- Clamps a crawler's wheel on the end of its axle, and comes off with one hand tool when a wheel is changed.
- Datum: the seat on the wheel's outer disc is z 0, outward positive.
- Seat: 14.7 mm wide, round an 8.5 mm hole.
- Axle: ends at z -1.5, with an M4 thread 6.2 mm deep.
- The wheel's rim face is at z 2.5. Nothing may stand beyond it, as the wheel scrapes along pipe fittings.
- Load: the screw's clamping force, and 76 N sideways on the wheel when the crawler skids.
- Wet and dusty surroundings; 80 a year.

The cap may be only 2.5 mm thick, yet the screw head should lie below the scraped face. An M4 countersunk head sunk 1 mm needs 1 + 2.23 = 3.23 mm of depth, so a plain disc would be cut through. A spigot on the underside, 8.4 mm in diameter and 1 mm long, supplies the missing metal inside the wheel's hole.

The spigot also centres the cap. It ends 0.5 mm short of the axle, so the screw clamps the wheel and not the shaft end.

The disc is 14.5 mm wide and drops into its seat with 0.1 mm all round. The top rim and the spigot's end are broken 0.3 mm. Everything is round about one axis, so it is turned from 6061 bar and anodised. An M4 x 8 screw engages the axle by 5 mm.

The part in build123d (millimetres):

```python
"""Hub cap."""

from build123d import *

CAP_D = 14.5
CAP_THICK = 2.5
CAP_SINK = 1
SUNK_HEAD = 2.24
EDGE = 0.3
HUB_CAP = [(2.25, -CAP_SINK), (4.2 - EDGE, -CAP_SINK), (4.2, EDGE - CAP_SINK), (4.2, 0), (CAP_D / 2, 0), (CAP_D / 2, CAP_THICK - EDGE), (CAP_D / 2 - EDGE, CAP_THICK),
           (2 * SUNK_HEAD, CAP_THICK), (2 * SUNK_HEAD, CAP_THICK - CAP_SINK), (2.25, CAP_THICK - CAP_SINK + 2.25 - 2 * SUNK_HEAD)]
profile = HUB_CAP

with BuildPart() as solid:
    with BuildSketch(Plane.XZ):
        with BuildLine():
            Polyline(*profile, close=True)
        make_face()
    revolve(axis=Axis.Z)

result = solid.part
```
